Inside a dry, round instrument housing of 80 mm bore, two discs are held apart by a pair of identical members that also carry a circuit board. Design the member.

- The discs' facing sides are 230 mm apart. Each disc is 8 mm thick and takes one M4 × 16 screw per member, on the member's axis.
- The members stand 29 mm either side of the housing's centre line and 6 mm below it.
- The board lies flat on both, 1 mm below the centre line. It is 1.6 mm thick and has M3 fixings 30, 124 and 218 mm from the first disc's face.
- With the housing drawn off, a battery pack of about 1.8 kg overhangs from the first disc, its centre 100 mm beyond that disc's inner face. The pair carries it from the second disc.
- Quantity: 80 a year.

Square bar gives the board a flat seat and the discs square ends, with nothing to machine but holes. I use 10 mm aluminium 6061-T6, sawn to 230 mm, drilled, tapped and tumbled.

The overhanging battery is the load that counts: at the M3 holes nearest the second disc, 17.7 N × 318 mm, shared by two bars with 117 mm³ left, is 24 MPa. With its axis 6 mm below the centre line, a 10 mm bar puts its top face at the board's height. Its outer corner lies 36 mm from the centre, inside the 40 mm radius of the housing.

Each end has an M4 thread 10 mm deep. The three M3 holes go right through, so chips fall out when tapping. The last one, 12 mm from the end, runs into the bottom of the M4 hole. That does no harm: the M4 screw enters only 8 mm and stops 2.5 mm short of it.

The model, in CadQuery:

```python
"""Board rail."""

import cadquery as cq

PLUG_L = 24
CTD_END = 640
CTD_INSIDE = CTD_END - PLUG_L
PILLAR_L = 110
DISC_T = 8
RAIL = 10
RAIL_L = 230
LOGGER_L = 200
LOGGER_SCREWS = (-94, 0, 94)
CHASSIS_X = CTD_INSIDE - PILLAR_L - DISC_T
BULKHEAD_X = CHASSIS_X - RAIL_L - DISC_T
LOGGER_X = CHASSIS_X - LOGGER_L / 2 - 6

# M4 tapped holes in the ends, drilled three pitches deeper than the thread
END_TAP = 4
END_DRILL = 3.3
END_TAP_DEPTH = 10
END_DEPTH = END_TAP_DEPTH + 3 * 0.7

# M3 tapped holes right through the rail for the logger
LOGGER_TAP = 3

logger_holes = (
    cq.Workplane("XZ")
    .pushPoints([(0, LOGGER_X + x - BULKHEAD_X - DISC_T) for x in LOGGER_SCREWS])
    .circle(LOGGER_TAP / 2)
    .extrude(RAIL, both=True)
)

result = (
    cq.Workplane("XY")
    .box(RAIL, RAIL, RAIL_L, centered=(True, True, False))
    .faces("<Z").workplane()
    .cboreHole(END_DRILL, END_TAP, END_TAP_DEPTH, END_DEPTH)
    .faces(">Z").workplane()
    .cboreHole(END_DRILL, END_TAP, END_TAP_DEPTH, END_DEPTH)
    .cut(logger_holes)
)
```
